The front of a delivery robot's base, above its bumper, needs a face that lets the sensors see and the lights show. From the floor and the robot's middle (mm, y to the rear), it fills the space between side panels at x ±190.5, bumper at z = 115 and lid at 222, no farther forward than y = -270; it is screwed to bracket faces at y = -224, at (±180, 136) and (±128, 204), and itself carries a camera mount whose face lies at y = -238, with holes at (±7, 199). Two cameras with 76 × 18 fronts, centred at (±65.6, -244.4, 199), look 14 degrees outward and 8 up, a 16 mm range sensor sits at z = 146, and 7 mm light guides run from (±84, 169) by (±146, 169) and (±165, 202) to (±176, 212); it gets knocks and wiping, and 2,000 are needed a year.

I mould it in black ABS, 3 mm thick, because pockets, bosses and bent slots all come from one tool. The face bows at a radius of 765 mm and stands at y = -264 in the middle, which also stiffens it.

The cameras turn outward more than the bow does, so each gets a pocket whose floor is turned 14 degrees. Seen from above, the camera then looks squarely through its 76 × 18 mm slot. Pocket walls are drafted toward the front, the way the mould opens.

Light slots are 7.4 mm wide, 0.2 mm clear of the guides on either side. The range sensor has a 16.2 mm hole in a shallow dish.

All bosses take 3.5 mm tapping screws, and the four for the brackets have 2.8 mm pilots. The two for the camera mount are about 23 mm long, so their first 12 mm widen to 4 mm: that keeps the mould's core pins stiff. Their pilots taper all the way from the mouth, so they are made wider than the brackets': 2.9 mm at the step and 2.7 mm at the root. The brackets' pilot would be only 2.6 mm wide at the step and 2.4 mm at the root; the screw's own core is about 2.6 mm, so it could jam or split the boss. Eight short ribs, 6 mm high, back the lower part of the face.

The model, in CadQuery:

```python
"""Fascia."""

import math
import cadquery as cq

WALL = 3  # moulded covers
INSIDE_R = WALL / 2  # where their walls meet
DRAFT = 1  # degrees
LEAN = math.tan(math.radians(DRAFT))
SEAM = 0.5
BOSS_D, BOSS_PILOT = 7.5, 2.8  # for 3.5 mm tapping screws
RIB, RIB_DRAFT = 1.8, 0.6
BASE_TOP = 225
LID_Z = BASE_TOP - WALL
COVER_TOP = LID_Z - 0.3
END_X = 190  # half width of the fascia
FASCIA_Y, FASCIA_R, FASCIA_LOW, FASCIA_RIM, FASCIA_EDGE = -264, 765, 117, -226, 4
POCKET = [(14, 192), (70, 181), (139, 181), (157, 212), (159, 240)]  # camera pocket, x and z
POCKET_X, POCKET_R, SPLAY = 20, 14, 14  # its floor leaves the face at x and turns outward
EYE_ALONG, EYE_Z, EYE_L, EYE_H = 49, 199, 76, 18
LIGHT_PATH, LIGHT_R, LIGHT_W = [(84, 169), (146, 169), (165, 202), (176, 212)], 20, 7
FASCIA_RIBS, FASCIA_RIB_Z, FASCIA_RIB_H = (-150, -110, -70, -35, 35, 70, 110, 150), (121, 157), 6
SONAR_Z, SONAR_DISH, SONAR_SINK, SONAR_D = 146, 30, 1.5, 16
SHELF_Z = 124
PLATE_Z = 211
PLATE_T = 5
PLATE_TOP = PLATE_Z + PLATE_T
BRACKET_T = 2
BRACKET_HOLE = 14
FASCIA_FIX_Y, FASCIA_FIX_HIGH, FASCIA_FIX_LOW = -224, 128, 180
FIX_MID_Z = SHELF_Z - BRACKET_T
FIX_HIGH_Z = PLATE_TOP + BRACKET_T
MOUNT_Y = -238
MOUNT_SCREW_X = 7
MOUNT_BORE = (4, 12)  # the long bosses are stepped, which keeps their cores stiff
MOUNT_PILOT = 3.1  # it tapers to 2.9 at the step and 2.7 at the root
FRONT = (0, -1, 0)


def across(y):
    """The upright plane at y, with x to the right and z up; its normal points to the front."""
    return cq.Workplane("XZ", origin=(0, y, 0))


def bow(x, inset=0):
    """The y of the fascia's face at x, or of what lies inset behind it."""
    return FASCIA_Y + FASCIA_R - math.sqrt((FASCIA_R - inset) ** 2 - x**2)


def pocket_floor():
    """The floor of the right camera pocket, centred on its window; its normal points outward."""
    c, s = math.cos(math.radians(SPLAY)), math.sin(math.radians(SPLAY))
    return cq.Plane(origin=(POCKET_X + EYE_ALONG * c, FASCIA_Y + EYE_ALONG * s, EYE_Z), xDir=(c, s, 0), normal=(s, -c, 0))


# The ends of the bosses that the cover brackets are screwed to
FASCIA_FIXINGS = [
    (s * x, FASCIA_FIX_Y, z)
    for x, z in ((FASCIA_FIX_LOW, FIX_MID_Z + BRACKET_HOLE), (FASCIA_FIX_HIGH, FIX_HIGH_Z - BRACKET_HOLE))
    for s in (-1, 1)
]


def boss(end, length, d=BOSS_D, pilot=BOSS_PILOT):
    """A drafted screw boss, cored right through; its root lies toward the front."""
    slope, mouth = math.tan(math.radians(RIB_DRAFT)), pilot / 2 + 0.04
    post = cq.Solid.makeCone(d / 2, d / 2 + length * slope, length, cq.Vector(end), cq.Vector(FRONT))
    core = cq.Solid.makeCone(mouth, mouth - length * slope, length, cq.Vector(end), cq.Vector(FRONT))
    return cq.Workplane(obj=post).cut(cq.Workplane(obj=core))


def rib(crest, length, height, t=RIB):
    """A drafted upright rib; its root lies toward the front."""
    grow = height * math.tan(math.radians(RIB_DRAFT))
    return (
        cq.Workplane("XZ", origin=crest)
        .rect(t - grow, length)
        .workplane(offset=height)
        .rect(t + grow, length + 2 * grow)
        .loft(ruled=True)
    )


def pockets(inset, lean=LEAN):
    """The camera pockets, grown by inset."""
    deep = 50
    points = [(x, FASCIA_Y + deep, z) for x, z in [*POCKET, (POCKET[0][0], POCKET[-1][1])]]
    outline = cq.Wire.makePolygon(points, close=True)
    outline = outline.fillet(POCKET_R, outline.Vertices()[1:-2])
    if inset:
        outline = outline.offset2D(inset, "intersection")[0]
    mouth = outline.offset2D((deep + 10) * lean, "intersection")[0].translate(cq.Vector(0, -(deep + 10), 0))
    hollow = cq.Workplane(obj=cq.Solid.makeLoft([outline, mouth], True))
    before_floor = cq.Workplane(pocket_floor()).workplane(offset=-inset).rect(400, 400).extrude(100)
    return hollow.intersect(before_floor).mirror("YZ", union=True)


def at_pocket_wall(edge):
    """Whether an edge of a face of the fascia lies at the walls of the camera pockets."""
    c = edge.Center()
    return POCKET_X + WALL < abs(c.x) < LIGHT_PATH[-1][0] and LIGHT_PATH[0][1] < c.z < COVER_TOP - SEAM


def is_pocket_floor(face):
    return face.geomType() == "PLANE" and abs(face.normalAt().y + math.cos(math.radians(SPLAY))) < 1e-4


def fascia_body(inset, past=0):
    """A bowed face and two drafted returns, with the camera pockets and the sensor's dish."""
    rim = FASCIA_RIM + past
    x = END_X - inset - (FASCIA_RIM - FASCIA_Y) * LEAN / 2
    y = bow(x, inset)
    rim_x = x + (rim - y) * LEAN
    body = (
        cq.Workplane("XY", origin=(0, 0, FASCIA_LOW - past))
        .moveTo(-x, y)
        .threePointArc((0, FASCIA_Y + inset), (x, y))
        .lineTo(rim_x, rim)
        .lineTo(-rim_x, rim)
        .close()
        .extrude(COVER_TOP - FASCIA_LOW + 2 * past)
        .edges("|Z")
        .edges("<Y")
        .fillet(FASCIA_EDGE - inset)
        .cut(pockets(inset))
    )
    if inset:  # the inside corners behind the face, small enough to leave no sink on it
        face = max(body.faces("%CYLINDER").vals(), key=lambda f: f.Area())
        body = body.newObject([e for e in face.Edges() if at_pocket_wall(e)]).fillet(FASCIA_EDGE - WALL)
    else:  # and those on the pockets' floors
        body = body.faces().filter(is_pocket_floor).edges().filter(at_pocket_wall).fillet(INSIDE_R)
    dish = cq.Solid.makeCone(  # dish round the range sensor
        SONAR_DISH / 2 - 3 + inset,
        SONAR_DISH / 2 + 3 + inset,
        2 * SONAR_SINK,
        cq.Vector(0, FASCIA_Y + SONAR_SINK + inset, SONAR_Z),
        cq.Vector(FRONT),
    )
    return body.cut(cq.Workplane(obj=dish))


def light_bars(width):
    """The bent lines of the light strips, right through the fascia's face."""
    path = cq.Wire.makePolygon([(x, FASCIA_RIM, z) for x, z in LIGHT_PATH]).fillet(LIGHT_R)
    outline = path.offset2D(width / 2, "arc")[0]
    return across(FASCIA_RIM).add(outline).toPending().extrude(60).mirror("YZ", union=True)


mounts, (bore, deep) = [(s * MOUNT_SCREW_X, MOUNT_Y, EYE_Z) for s in (-1, 1)], MOUNT_BORE
inside = cq.Workplane("XY")  # ribs and bosses
for x in FASCIA_RIBS:
    crest = (x, bow(x) + WALL + FASCIA_RIB_H, sum(FASCIA_RIB_Z) / 2)
    inside = inside.union(rib(crest, FASCIA_RIB_Z[1] - FASCIA_RIB_Z[0], FASCIA_RIB_H + WALL))
for end in FASCIA_FIXINGS:
    inside = inside.union(boss(end, 30))
for end in mounts:
    step = cq.Solid.makeCone(bore / 2 + deep * LEAN, bore / 2, deep, cq.Vector(end), cq.Vector(FRONT))
    inside = inside.union(boss(end, 30, pilot=MOUNT_PILOT).cut(cq.Workplane(obj=step)))
inside = inside.intersect(fascia_body(WALL - 1, WALL))

eye_x = pocket_floor().origin.x
openings = (
    across(FASCIA_RIM)
    .pushPoints([(-eye_x, EYE_Z), (eye_x, EYE_Z)])
    .slot2D(EYE_L, EYE_H)
    .pushPoints([(0, SONAR_Z)])
    .circle(SONAR_D / 2 + 0.1)
    .extrude(60)
)

result = (
    fascia_body(0)
    .cut(fascia_body(WALL, WALL))
    .union(inside)
    .cut(openings)
    .cut(light_bars(LIGHT_W + 0.4))
)
```
